A jointed left test hand, 5 a year, needs its palm and wrist. A size 8 knit glove stretches over it; a wrist cradle expects 58 × 40 mm under the knit, centred at (64, 0, 24). From the wrist's centre line on the table (x to the forearm, y to the little finger, z up), the finger pins' centres, with spread toward the thumb and roll, are: index (-49, -32, 14), 13°, 15°; middle (-47, -4, 14), 4°, 17°; ring (-35, 23, 14), 4°, 20°; little (-11, 48, 16), -1°, 28°. Each finger brings a fork with a 12.2 mm slot, a 3 mm pin and 90° of travel, cut back 45°, and a spring of 9.9 mm bore and 7.4 mm length with an 11 mm leg. The thumb's socket, bored 9 then 4.4 mm and 15.9 mm deep, starts at (16, -74, 15) along (-0.87, 0.47, 0.18). It turns 75°; its 3 mm cross pin passes 3.5 mm beside the axis, 8 mm in. Its spring, of 10.2 mm bore and 3.85 mm length with a 7 mm leg, lies round the axis and reaches 2.55 mm into the palm. A finger may pull with 35 N; the cradle presses the heel with 20 N.

The shape is a hand with five odd-angled joints, and only five are needed, so I print it in PA12 powder, with no mould or support. A solid palm would waste powder and weight. The wall is 1.6 mm, the ball of the thumb is hollow into the palm, and a 51.6 × 33.6 mm opening at the wrist lets the powder out.

Each finger gets a tongue 11.6 mm wide, which leaves 0.3 mm a side in the fork. A 3.8 mm web carries an 8.6 mm hub for the spring, bored 3.5 mm so the pin turns freely. A side slot takes the spring's leg. Below the pin the palm meets the finger's end and stops it straight. Above, it is cut back 55°, which with the fork's 45° leaves 10° for folded knit.

The thumb gets a spigot with an 8.6 mm root and a 4 mm nose. A groove in its side holds the cross pin, keeps the thumb on and stops it at both ends of its 75°. A recess round the root, 12.8 mm across and 2.85 mm deep, takes the thumb's spring, and a groove beside it the spring's leg.

CAD program (build123d, mm):

```python
"""Test palm. Hollow palm and wrist of the test hand, open at the wrist, with a tongue for each finger and a spigot for the thumb.
The brief's datum is HAND: its origin lies at (0, 23, 0) here, and it is turned 11 degrees about z."""

import functools
import math
from bisect import bisect
from itertools import accumulate
from build123d import *

HAND = Pos(0, 23, 0) * Rot(Z=11)  # the hand's middle line, from the middle finger to the centre of the wrist
KNIT = 1  # thickness of the glove
PALM_WALL, BALL_HOLLOW = 1.6, (-10, 22)  # the ball of the thumb is hollow too, and open to the palm
WRIST_Z, WRIST_A, WRIST_B = 24, 30, 21  # height and half axes of a size 8 wrist, 161 round
WRIST_END = 93
WRIST = (-WRIST_A, WRIST_A, WRIST_Z - WRIST_B, WRIST_Z + WRIST_B, (2, 2), WRIST_Z)
SKINS = {
    "Finger": ([(-75, -10, 10, -10, 10), (-42, -12, 12, -12, 10), (-24, -12, 12, -12, 10), (-6, -12, 12, -12, 11), (10, -12, 12, -12, 12), (22, -11, 12, -11, 13), (40, -5, 10, -9, 11)], (15, "dome"), None),
    "Little": ([(-66, -10, 10, -9, 9), (-30, -11, 11, -11, 9), (-6, -11, 11, -11, 10), (12, -12, 10, -11, 11), (36, -17, -4, -1, 11)], (13, "dome"), None),
    "Thumb": ([(-61, -11, 11, -9, 11), (-32, -13, 13, -12, 12), (-16, -14, 13, -14, 12), (0, -13, 13, -14, 11), (10, -12, 14, -15, 10), (22, -10, 14, -16, 7), (31, -8, 14, -17, 4), (42, -4, 25, -19, -5), (54, 3, 28, -18, -9)], (14, "dome"), (7, "dome")),
    "Ball": ([(-24, -44, -26, 4, 19), (-14, -49, -22, 0, 23), (-4, -52, -20, 0, 26), (8, -54, -16, 0, 27), (25, -52, -14, 1, 20), (36, -61, -14, 2, 13), (48, -52, -36, 2, 8)], None, (4, "roll")),
    "Palm": ([(-32, -36, 8, 7, 23, (2.2, 3), 15), (-20, -45, 27, 3, 33, (2.2, 3), 15), (-8, -45, 33, 0, 39, (2.2, 3.5), 15), (4, -42, 44, 0, 38, (2.4, 4), 14), (16, -38, 50, 0, 39, (2.4, 4), 14),
              (29, -33, 42, 1, 42, (2.2, 3), 18), (42, *WRIST), (56, *WRIST), (WRIST_END, *WRIST)], (5, "roll"), None),
}
DIGITS = {"index": ("Finger", (-49, -32, 14), 13, 15), "middle": ("Finger", (-47, -4, 14), 4, 17), "ring": ("Finger", (-35, 23, 14), 4, 20), "little": ("Little", (-11, 48, 16), -1, 28),
          "thumb": ("Thumb", (-7, -77, 19), 2, 0)}
FINGER_KNUCKLES = {"base": 90, "middle": 100, "end": 70}  # degrees of flexion
KNUCKLES = {"Finger": FINGER_KNUCKLES, "Little": FINGER_KNUCKLES, "Thumb": {"base": 75, "end": 80}}
BONES = {"Finger": (27, 22), "Little": (23, 20), "Thumb": (32,)}  # from knuckle to knuckle
ROOT = 7
THUMB_ROOT = 2
KNUCKLE_R, KNUCKLE_GAP, TONGUE_W, TONGUE_WEB, HUB_D, SIDE_PLAY, LEAD_IN = 6.5, 0.5, 11.6, 3.8, 8.6, 0.3, 0.4
FORK_LEAN = {"base": 45, "middle": 45, "end": 25}  # the share of the flexion for which the outer bone is cut back
CREASE = 10  # degrees of room beyond full flexion, for the folded knit
PIN_D, PIN_L, PIN_BORE = 3, 18, 3.5  # ISO 8751 light coiled spring pin: sprung into the drilled fork, free in the printed tongue
PIN_PILOT, PIN_SPRUNG = 2.95, 3.04  # the fork is drawn as printed, before its 3 mm drill, and the pin as fitted: it is 3.15 to 3.35 when free
SPRING_R, SPRING_TURNS, LEG_WAY = 5.4, 5, 1.8
SPRING_WIRE = 0.9
SPRING_LEG = 11
SPRING_Y = -1.2
SPRING_W = 6.5  # wound open, so that it fills its hub
THUMB_BASE = ("Thumb", 0)
SWIVEL_AT, SWIVEL_ROLL, SWIVEL_CONE, SPIGOT_L, SWIVEL_PIN_AT, SWIVEL_RIM, SWIVEL_PLAY = (23, 2, -4), 20, 32, 15.5, 8, 9, 0.2
NOSE_D, NOSE_FROM = 4, 11  # the thumb runs on the spigot's root and on its slim nose, in PTFE grease, so that a pull on the thumb can't lock it
SWIVEL_PIN_OFF = 3.5  # the pin passes beside the spigot's core, which bears a push on the thumb
SWIVEL = Pos(SWIVEL_AT) * Rot(X=SWIVEL_ROLL) * Rot(Z=90 - SWIVEL_CONE)
THUMB_WIRE = 0.6
THUMB_LEG = 7
THUMB_SPRING_Y = 1
THUMB_SPRING_W = SPRING_TURNS * (THUMB_WIRE + 0.05)
UP = (Align.CENTER, Align.CENTER, Align.MIN)


def section(x, y0, y1, z0, z1, n, mid):
    """The outline across X at x: y0 to y1 wide at height mid, z0 to z1 high; n (above, below) is 2 for an ellipse, more for a fuller one."""
    y, half, edges = (y0 + y1) / 2, (y1 - y0) / 2, []
    for high, power in zip((z1 - mid, z0 - mid), n):
        turns = [k * math.pi / 400 for k in range(401)]
        rise = [abs(math.sin(t)) ** (2 / power) if 0 < k < 400 else 0 for k, t in enumerate(turns)]
        fine = [Vector(x, y + half * math.copysign(abs(math.cos(t)) ** (2 / power), math.cos(t)), mid + high * r) for t, r in zip(turns, rise)]
        run = [0, *accumulate((b - a).length for a, b in zip(fine, fine[1:]))]
        spots = [(bisect(run, s := run[-1] * k / 12) - 1, s) for k in range(1, 12)]
        points = [fine[0], *(fine[i] + (fine[i + 1] - fine[i]) * ((s - run[i]) / (run[i + 1] - run[i])) for i, s in spots), fine[-1]]
        ways = [Vector(0, 0, way * high).normalized() * (run[-1] / 12) for way in (1, -1)]
        edges.append(Edge.make_spline(points, ways, parameters=list(range(13)), scale=False))
    return Wire(edges)


def rounded(row, depth, how):
    """Rows that close an end over depth, as a "dome" or as a "roll" about Y."""
    x, y0, y1, z0, z1, n, mid = row
    y, out = (y0 + y1) / 2, []
    for f in (0.12, 0.2, 0.3, 0.4, 0.5, 0.6, 0.7, 0.8, 0.87, 0.93, 0.98):
        fy = f if how == "dome" else 0.7 + 0.3 * f
        out.append((x + depth * (1 - math.sqrt(1 - f * f)), y + (y0 - y) * fy, y + (y1 - y) * fy, mid + (z0 - mid) * f, mid + (z1 - mid) * f, n, mid))
    return out


def even(rows, count=32):
    """Rows at even steps, on curves that pass through the given ones without overshooting them."""
    flat = [(*r[:5], *r[5], r[6]) for r in rows]
    steps = [math.hypot(b[0] - a[0], max(abs(v - u) for u, v in zip(a[1:5], b[1:5]))) for a, b in zip(flat, flat[1:])]
    rates = [[(v - u) / h for u, v in zip(a, b)] for a, b, h in zip(flat, flat[1:], steps)]
    slopes = [rates[0], *([2 * p * q / (p + q) if p * q > 0 else 0 for p, q in zip(a, b)] for a, b in zip(rates, rates[1:])), rates[-1]]
    out = []
    for i in range(count):
        s, k = i * sum(steps) / (count - 1), 0
        while k < len(steps) - 1 and s > steps[k]:
            s, k = s - steps[k], k + 1
        t, h = s / steps[k], steps[k]
        r = [(1 + 2 * t) * (1 - t) ** 2 * a + t * (1 - t) ** 2 * h * p + t * t * (3 - 2 * t) * b + t * t * (t - 1) * h * q for a, b, p, q in zip(flat[k], flat[k + 1], slopes[k], slopes[k + 1])]
        out.append((*r[:5], (r[5], r[6]), r[7]))
    return out


@functools.cache
def skin(name, wall=0):
    """The smooth solid through the rows of that skin, a wall further in (further out, if negative)."""
    rows, start, end = SKINS[name]
    rows = [r if len(r) > 5 else (*r, (2.1, 2.1), (r[3] + r[4]) / 2) for r in rows]
    near = [(rows[max(k - 1, 0)], rows[min(k + 1, len(rows) - 1)]) for k in range(len(rows))]
    rows = [(r[0], *(r[i] + wall * math.hypot(1, (b[i] - a[i]) / (b[0] - a[0]) * (r[1:] != WRIST)) * (1 if i % 2 else -1) for i in range(1, 5)), *r[5:]) for r, (a, b) in zip(rows, near)]
    for way, how in ((1, start), (-1, end)):
        first, rest = (rows[0], rows[1:]) if way > 0 else (rows[-1], rows[-2::-1])
        first = (first[0] + way * wall, *first[1:])
        rows = ((rounded(first, way * max(how[0] - wall, 2), how[1]) if how else [first]) + rest)[::way]
    return Solid.make_loft([section(*r) for r in even(rows)])


def between(shape, x0, x1):
    """What lies of the shape from x0 to x1."""
    return (shape & Pos(x0, 0, 0) * Solid.make_box(x1 - x0, 400, 400, Plane((0, -200, -200)))).solid()


def across(x):
    """The plane across the hand at x."""
    return Plane(HAND * Plane.YZ.offset(x).location)


def digit_place(digit):
    _, base, spread, roll = DIGITS[digit]
    return HAND * Pos(base) * Rot(Z=spread) * Rot(X=roll)


def at_root(kind, shape, reach, keep):
    """What lies of a digit's shape beyond (Keep.TOP) or behind (Keep.BOTTOM) a cut at its base, moved toward the tip by reach; the thumb's cut is square to its swivel."""
    cut = Plane(SWIVEL * Pos(Y=-THUMB_ROOT) * Rot(X=-90)) if kind == "Thumb" else Plane((ROOT, 0, 0), z_dir=(-1, 0, 0))
    return shape.split(cut.offset(reach), keep=keep).solid()


def knuckle_place(kind, k):
    """Knuckle k in its digit's frame: its axis along Y, the fingertip toward -X, bending toward +Z."""
    return SWIVEL if (kind, k) == THUMB_BASE else Pos(-sum(BONES[kind][:k]), 0, 0)


def pin_place(kind, k):
    """The middle of that knuckle's pin, which lies along Y; the swivel's lies square to its axis, and beside it."""
    return SWIVEL * Pos(-SWIVEL_PIN_OFF, SWIVEL_PIN_AT) * Rot(X=90) if (kind, k) == THUMB_BASE else knuckle_place(kind, k)


def pin_hole(reach=17):
    """Pilot hole along Y for a spring pin, with a lead-in at each end."""
    with BuildPart() as part:
        Cylinder(PIN_PILOT / 2, 2 * reach, rotation=(90, 0, 0))
        for side in (-1, 1):
            with Locations(Plane((0, side * PIN_L / 2, 0), z_dir=(0, side, 0))):
                with Locations((0, 0, -LEAD_IN)):
                    Cone(PIN_PILOT / 2, PIN_D / 2 + LEAD_IN, LEAD_IN, align=UP)
                Cylinder(PIN_D / 2 + LEAD_IN, reach - PIN_L / 2, align=UP)
    return part.part


@functools.cache
def knuckle_relief(kind, knuckle, fork):
    """What is cut from a finger's end to leave a fork or a tongue. Below the pin the two butt, and so stop the finger when it is straight."""
    far, way, wide, hole = 16, 1 if fork else -1, 17, pin_hole()
    lean = far * math.tan(math.radians(FORK_LEAN[knuckle] if fork else KNUCKLES[kind][knuckle] - FORK_LEAN[knuckle] + CREASE))
    with BuildPart() as part:
        with BuildSketch(Plane.XZ):
            with BuildLine():
                Polyline((0, 0), (0, -far), (way * far, -far), (way * far, far), (-way * lean, far), close=True)
            make_face()
        extrude(amount=wide, both=True)
        if fork:
            Cylinder(KNUCKLE_R, 2 * wide, rotation=(90, 0, 0), mode=Mode.SUBTRACT)
            Cylinder(KNUCKLE_R + KNUCKLE_GAP, TONGUE_W + 2 * SIDE_PLAY, rotation=(90, 0, 0))
            add(hole)
            with Locations(Plane((0, SPRING_Y, -SPRING_R + (LEG_WAY - SPRING_WIRE) / 2), z_dir=(-1, 0, 0))):  # hole for the spring's outer leg
                Cylinder(LEG_WAY / 2, SPRING_LEG + 1, align=UP)
        else:
            Cylinder(KNUCKLE_R + KNUCKLE_GAP, 2 * wide, rotation=(90, 0, 0))
            with Locations(Plane((0, -TONGUE_W / 2, 0), z_dir=(0, 1, 0))):
                Cylinder(KNUCKLE_R, TONGUE_WEB, align=UP, mode=Mode.SUBTRACT)
                Cylinder(HUB_D / 2, TONGUE_W, align=UP, mode=Mode.SUBTRACT)
            with BuildSketch(Plane.XZ.offset(TONGUE_W / 2)):  # root of the tongue
                with BuildLine():
                    Polyline((0, 0), (0, -KNUCKLE_R), (2 * KNUCKLE_R, -2 * KNUCKLE_R), (lean, far), close=True)
                make_face()
            extrude(amount=-TONGUE_WEB, mode=Mode.SUBTRACT)
            Cylinder(PIN_BORE / 2, 2 * wide, rotation=(90, 0, 0))
    return part.part


def leg_slot():
    """Side slot for the spring's inner leg, which bears on its floor."""
    return Solid.make_box(SPRING_LEG + 1, 9, LEG_WAY, Plane((0, SPRING_Y + SPRING_W - SPRING_WIRE, -SPRING_R - SPRING_WIRE / 2)))


@functools.cache
def swivel_relief(socket):
    """What is cut from the thumb to leave the swivel's socket, or from its root to leave the spigot. The pin runs in a groove in the spigot's side, which keeps the thumb on and stops it both ways."""
    far, hub, room, hole = 30, HUB_D / 2, SPRING_R + 1, pin_hole()
    nose, cone_end = NOSE_D / 2, NOSE_FROM + (HUB_D - NOSE_D) / 2
    bore, coil_top, coil_end = hub + SWIVEL_PLAY, THUMB_SPRING_Y + THUMB_WIRE, THUMB_SPRING_Y - THUMB_SPRING_W - THUMB_WIRE
    with BuildPart() as part:
        with BuildSketch():
            with BuildLine():
                if socket:
                    Polyline((0, -far), (far, -far), (far, far - SWIVEL_RIM), (SWIVEL_RIM, SWIVEL_PLAY), (room, SWIVEL_PLAY), (room, coil_top), (bore + LEAD_IN, coil_top), (bore, coil_top + LEAD_IN),
                             (bore, NOSE_FROM + LEAD_IN), (nose + SWIVEL_PLAY, cone_end + LEAD_IN), (nose + SWIVEL_PLAY, SPIGOT_L + LEAD_IN), (0, SPIGOT_L + LEAD_IN), close=True)
                else:
                    Polyline((0, far), (far, far), (far, 0), (room, 0), (room, coil_end), (hub, coil_end), (hub, NOSE_FROM), (nose, cone_end),
                             (nose, SPIGOT_L - LEAD_IN), (nose - LEAD_IN, SPIGOT_L), (0, SPIGOT_L), close=True)
            make_face()
        revolve(axis=Axis.Y)
        with Locations((0, 0, -SPRING_R - THUMB_WIRE / 2)):  # groove for the spring's leg
            if socket:
                Box(THUMB_LEG + 1, coil_top, 2 * THUMB_WIRE, align=(Align.MAX, Align.MIN, Align.MIN))
            else:
                Box(THUMB_LEG + 1, -coil_end, 2 * THUMB_WIRE, align=(Align.MIN, Align.MAX, Align.MIN))
        if socket:
            add(SWIVEL.inverse() * pin_place(*THUMB_BASE) * hole)
        else:
            with Locations(*[Pos(Y=SWIVEL_PIN_AT) * Rot(Y=k / 3 * KNUCKLES["Thumb"]["base"]) * Pos(X=PIN_SPRUNG / 2 - SWIVEL_PIN_OFF + play) for k, play in enumerate((0, SWIVEL_PLAY, SWIVEL_PLAY, 0))]):
                Box(HUB_D, PIN_BORE, 2 * HUB_D, align=(Align.MAX, Align.CENTER, Align.CENTER))
    return part.part


def relief(kind, k, outer):
    """The cut at knuckle k, in the bone beyond it or in the one behind it."""
    return knuckle_place(kind, k) * (swivel_relief(outer) if (kind, k) == THUMB_BASE else knuckle_relief(kind, list(KNUCKLES[kind])[k], outer))


@functools.cache
def finger_root(kind):
    with BuildPart() as part:
        add(at_root(kind, skin(kind, KNIT), (THUMB_ROOT + SPIGOT_L if kind == "Thumb" else ROOT + KNUCKLE_R) + 1, Keep.BOTTOM))
        add(relief(kind, 0, False), mode=Mode.SUBTRACT)
    return part.part


with BuildPart() as part:
    add(HAND * skin("Palm", KNIT))
    add(HAND * skin("Ball", KNIT))
    for digit, (kind, *_) in DIGITS.items():
        add(digit_place(digit) * finger_root(kind))
    add(HAND * skin("Palm", KNIT + PALM_WALL), mode=Mode.SUBTRACT)
    add(HAND * between(skin("Ball", KNIT + PALM_WALL), *BALL_HOLLOW), mode=Mode.SUBTRACT)
    with BuildSketch(across(WRIST_END)):
        with Locations((0, WRIST_Z)):
            Ellipse(WRIST_A - KNIT - 2 * PALM_WALL, WRIST_B - KNIT - 2 * PALM_WALL)
    extrude(amount=-3 * PALM_WALL, mode=Mode.SUBTRACT)
    for digit, (kind, *_) in DIGITS.items():
        if kind != "Thumb":
            add(digit_place(digit) * leg_slot(), mode=Mode.SUBTRACT)

result = part.part
```
